This is the visible front half of a drone's tilting camera head, silver in colour, which meets a 26 × 26 mm back half on a plane through the tilt axis. Measured from the axis, its Wi-Fi module has a 15 × 22 × 0.8 mm board with its front face 9.9 mm forward, pressed from behind, an 8 mm lens tube to 15.9 mm, a glass to 16.9 mm, a status lamp at the top, 7 mm forward and 7.3 mm to the right as seen from the front, and 1 W of heat, and the picture must be level within half a degree; a trim ring, 17 mm across and 1.4 mm thick, surrounds the lens. The head turns on 3 mm trunnions out to 11.5 mm each side, with 1 mm thick friction rings at 10.4 mm, round an 8 mm wide tongue whose front is 2.7 mm ahead of the axis when level; two 1.4 mm screws come from behind, 9.4 mm aside and 6 mm above or below, a side cap hooks in at the left with two 4 mm wide hooks, which reach from 8.7 to 9.7 mm above and below the axis, and 60,000 are made a year.

A square box 11 mm deep covers the board, and a round snout, 20.8 mm across, runs on to 17.5 mm, so the glass stays just inside its edge. The trim ring is glued on a ledge in the snout, 0.3 mm below the rim.

For a level picture, four ribs hold the board's long edges with 0.05 mm on each side. Over the 19.2 mm between them, that allows 0.1 / 19.2, or 0.3 degrees. The board lies flat against the front wall.

Half of each trunnion's journal and ring groove is cut into the joint face, so the pivot is simply closed in between the halves. Here the seats are the edges of ribs, which grip each friction ring over 57° of this half's 180°. Whole seats would brake the head with about 18 mN m; at least 0.3 of that stays, or 5 mN m. The head's weight, about 10 g within 10 mm of the axis, asks for no more than 1 mN m. The slot in the top ends 2.72 mm ahead of the axis and stops the tongue at level.

It is moulded in ABS and sprayed silver. The box has 1.1 mm walls and the snout about 1.8 mm. Solid blocks for the journals and screws would be 3.9 to 5 mm through to the outer face. They would sink, and the silver would show it on the side without the cap. So each journal and ring groove is cut into the edges of three ribs, 1.8 mm from centre to centre, which are 0.5 mm thick at the joint face and 0.7 mm at the front wall. Each screw has a round boss with 1 mm of wall round its pilot, tied to the side wall by one more rib. That wall grows to 1.2 mm at its root, slightly more than the front wall it stands on, and could still mark it, so the front wall is thinned to 0.7 mm under the pilot and in a ring 0.4 mm wide round the boss. The board's four ribs are 0.6 mm thick; at 1.1 mm, like the front wall they stand on, they would show there too. One slide forms both the vent in the top and the status lamp's hole.

The part in CadQuery (millimetres):

```python
"""Camera front, drawn with its joint face on z = 0 and the tilt axis along x; the lens looks along +z and the head's top is toward +y."""

import math
import cadquery as cq

WALL = 1.1  # of the box
BORE_DRAFT = 0.6
SMALL_PILOT = 1.1
SMALL_BOSS = 3.2
HEAD, HEAD_FRONT, HEAD_CORNER = 26, 11, 3
SNOUT_D = 20.8
SNOUT_END = 17.5
RING_D = 17.2
RING_T = 1.4
BARREL_HOOK_R = 8.7
BARREL_HOOK_W = 4
TONGUE_W, TONGUE_R, TRUNNION_D, TRUNNION_END = 8, 2.7, 3, 11.5
RING_X, RING_CORD, RING_SEAT, JOURNAL_FROM = 10.4, 1, 4.6, 9.1  # friction rings, squeezed by a fifth
HEAD_SCREWS = [(9.4, 6), (-9.4, -6)]
MODULE_W = 15
MODULE_Z = HEAD_FRONT - WALL
MODULE_PLAY = 0.05
MODULE_RIB_Y, MODULE_RIB_T = 9.6, 0.6
SEAT_RIB_T, SEAT_RIB_PITCH = 0.5, 1.8  # thickness at the joint face; draft makes it 0.7 at the front wall
BOSS_FLOOR = 0.7  # front wall at the root of a screw's boss, against sink marks


def lean(height, angle):
    return abs(height) * math.tan(math.radians(angle))


def post(d, tip, root, draft=BORE_DRAFT, at=(0, 0)):
    """An upright post or core pin, d across at its tip and wider toward its root."""
    plane = cq.Plane(origin=(*at, tip), xDir=(0.94, 0.34, 0), normal=(0, 0, root - tip))
    height = abs(root - tip)
    if draft:
        solid = cq.Solid.makeCone(d / 2, d / 2 + lean(height, draft), height)
    else:
        solid = cq.Solid.makeCylinder(d / 2, height)
    return cq.Workplane(obj=solid.moved(cq.Location(plane)))


def slab(x0, x1, y0, y1, tip, root, draft=0):
    """An upright rib or pocket with these sides at its tip, wider toward its root."""
    more = 2 * lean(root - tip, draft)
    plane = cq.Plane(origin=((x0 + x1) / 2, (y0 + y1) / 2, root), xDir=(1, 0, 0), normal=(0, 0, tip - root))
    return cq.Workplane(plane).rect(abs(x1 - x0) + more, abs(y1 - y0) + more).extrude(abs(tip - root), taper=draft)


def trunnion_seats():
    """The journals and the grooves for the friction rings, half in each housing half."""
    seats = cq.Workplane("YZ").circle(TRUNNION_D / 2 + 0.1).extrude(TRUNNION_END + 0.1, both=True)
    for x in (RING_X, -RING_X):
        seats = seats.union(
            cq.Workplane("YZ", origin=(x, 0, 0)).circle(RING_SEAT / 2).extrude((RING_CORD + 0.3) / 2, both=True)
        )
    return seats


def hook_slots():
    return [
        slab(
            -HEAD / 2 - 1, -HEAD / 2 + WALL + 0.3,
            s * (BARREL_HOOK_R - 0.1), s * (BARREL_HOOK_R + 1.1),
            -BARREL_HOOK_W / 2 - 0.1, BARREL_HOOK_W / 2 + 0.1,
        )
        for s in (1, -1)
    ]


def front_form(wall):
    outline = cq.Sketch().rect(HEAD - 2 * wall, HEAD - 2 * wall).vertices().fillet(HEAD_CORNER - wall)
    form = cq.Workplane("XY").placeSketch(outline).extrude(HEAD_FRONT - wall, taper=BORE_DRAFT)
    if not wall:
        form = form.faces(">Z").edges().fillet(0.9)
    form = form.union(post(SNOUT_D - 3.2 * wall, SNOUT_END - (RING_T + 0.3 + WALL) * bool(wall), HEAD_FRONT - 2, 2))
    if not wall:
        form = form.faces(">Z").edges().fillet(0.6)
    return form


def front_slots():
    """For the side cap's hooks and the tongue, whose slot ends in the level stop."""
    return [*hook_slots(), slab(-TONGUE_W / 2 - 0.2, TONGUE_W / 2 + 0.2, HEAD / 2 - 2, HEAD / 2 + 0.5, 0, TONGUE_R + 0.02)]


def front_vents():
    """The vent slot and the hole of the status lamp in the head's top."""
    lamp = cq.Workplane("XZ", origin=(7.3, HEAD / 2 - WALL - 0.4, 7)).circle(0.8).extrude(-3)
    return [slab(-4.8, 4.8, HEAD / 2 - WALL - 0.4, HEAD / 2 + 1.5, 4.2, 8.8), lamp]


inside = HEAD / 2
room = front_form(WALL)
for s in (1, -1):  # ribs, whose edges carry the journal and the friction ring
    for y in (-SEAT_RIB_PITCH, 0, SEAT_RIB_PITCH):
        room = room.cut(slab(s * JOURNAL_FROM, s * inside, y - SEAT_RIB_T / 2, y + SEAT_RIB_T / 2, 0, HEAD_FRONT, BORE_DRAFT))
for x, y in HEAD_SCREWS:  # a shallow ring in the front wall, the boss in it with its rib to the side wall, and the pilot
    room = (
        room.union(post(SMALL_BOSS + 1, HEAD_FRONT - BOSS_FLOOR, MODULE_Z - 1, at=(x, y)))
        .cut(post(SMALL_BOSS, 0, HEAD_FRONT, at=(x, y)))
        .cut(slab(x, math.copysign(inside, x), y - SEAT_RIB_T / 2, y + SEAT_RIB_T / 2, 0, HEAD_FRONT, BORE_DRAFT))
        .union(post(SMALL_PILOT, HEAD_FRONT - BOSS_FLOOR, 0, 0, (x, y)))
    )
edge = MODULE_W / 2 + MODULE_PLAY
module_rib = (  # they clock the module by its long edges
    cq.Workplane("XZ")
    .polyline([
        (edge, HEAD_FRONT),
        (edge, MODULE_Z - 1.2),
        (edge + 0.8, MODULE_Z - 2.4),
        (inside, MODULE_Z - 2.4),
        (inside, HEAD_FRONT),
    ])
    .close()
    .extrude(MODULE_RIB_T / 2, both=True)
)
for rib in (module_rib, module_rib.mirror("YZ")):
    for y in (MODULE_RIB_Y, -MODULE_RIB_Y):
        room = room.cut(rib.translate((0, y, 0)))

front = (
    front_form(0)
    .cut(room)
    .cut(post(RING_D, SNOUT_END - RING_T - 0.3, SNOUT_END, 0))
    .cut(post(RING_D - 2, HEAD_FRONT, SNOUT_END, 0))
)
for tool in [trunnion_seats(), *front_slots(), *front_vents()]:
    front = front.cut(tool)

result = front
```
